An inflatable hull hangs from its boat's frame by plastic lugs. Each lug is released by hand, by a wing nut on one bolt. This part lies under that bolt's head and must stop the bolt from turning.

- Datum: the upper bolt, an M6 carriage bolt with a 16 mm head and a square neck, 6 x 6 mm and 4 mm long.
- A second M6 bolt, always tight, passes 62 mm below it.
- The upper bolt may sit up to 2.5 mm either way along the hull, across the line between the bolts.
- The wing nut is turned with up to 2 N m.
- The lug's face behind is flat acetal, too soft to hold the neck by itself. At the upper bolt it has a slot of 12 x 6.6 mm, long along the hull and 5 mm deep, for what stands through of the neck.
- Salt water, often wet.
- 40 a year.

Acetal would round off under the bolt's square neck, so the key has to be metal, and next to salt water that means stainless 316. It is a flat piece of 2 mm sheet, cut by laser with both holes in one pass, so 40 a year need no tool.

The upper hole is a slot of 12 x 6.6 mm, long across the strap. The 6 mm neck slides 3 mm either way in it, which covers the hull's tolerance. It cannot turn, because it measures 8.5 mm over its corners. With the bolt centred, the 16 mm head covers the slot's length.

The lower hole is a plain 6.6 mm. With the bolts 62 mm apart, 2 N m on the wing nut loads the lower bolt with only 32 N. The strap is 20 x 82 mm, which leaves 4 mm beside the slot's ends, and its corners are rounded to 3 mm.

The part in CadQuery (millimetres):

```python
"""Lug strap. It links both bolts on the lug's inboard face, and keeps the upper one from turning.

x runs along the hull, y up, z from the lug's face toward the upper bolt's head. The origin is at the lug's seat, the foot of that face, 81 below the upper bolt.
"""

import cadquery as cq

CLEAR = {3: 3.4, 4: 4.5, 5: 5.5, 6: 6.6, 8: 9}  # clearance holes
LUG_SEAT_Z = 224
LUG_BOLT_Z = 243
CHEEK_SLOT = (12, CLEAR[6], 0.3)  # keys the carriage bolt's square neck, and takes up the float's tolerance
LUG_CORNER = 3
LUG_STRAP_W, LUG_STRAP_T = 20, 2
RAIL_Z = 305


def lug_holes(depth):
    """For both bolts, from the lug's seat."""
    width, height, corner = CHEEK_SLOT
    slot = (
        cq.Workplane("XY")
        .center(0, RAIL_Z - LUG_SEAT_Z)
        .rect(width, height)
        .extrude(depth)
        .edges("|Z")
        .fillet(corner)
    )
    bolt = cq.Workplane("XY").center(0, LUG_BOLT_Z - LUG_SEAT_Z).circle(CLEAR[6] / 2).extrude(depth)
    return slot.union(bolt)


result = (
    cq.Workplane("XY")
    .center(0, (RAIL_Z + LUG_BOLT_Z) / 2 - LUG_SEAT_Z)
    .rect(LUG_STRAP_W, RAIL_Z - LUG_BOLT_Z + LUG_STRAP_W)
    .extrude(LUG_STRAP_T)
    .edges("|Z")
    .fillet(LUG_CORNER)
    .cut(lug_holes(LUG_STRAP_T))
)
```
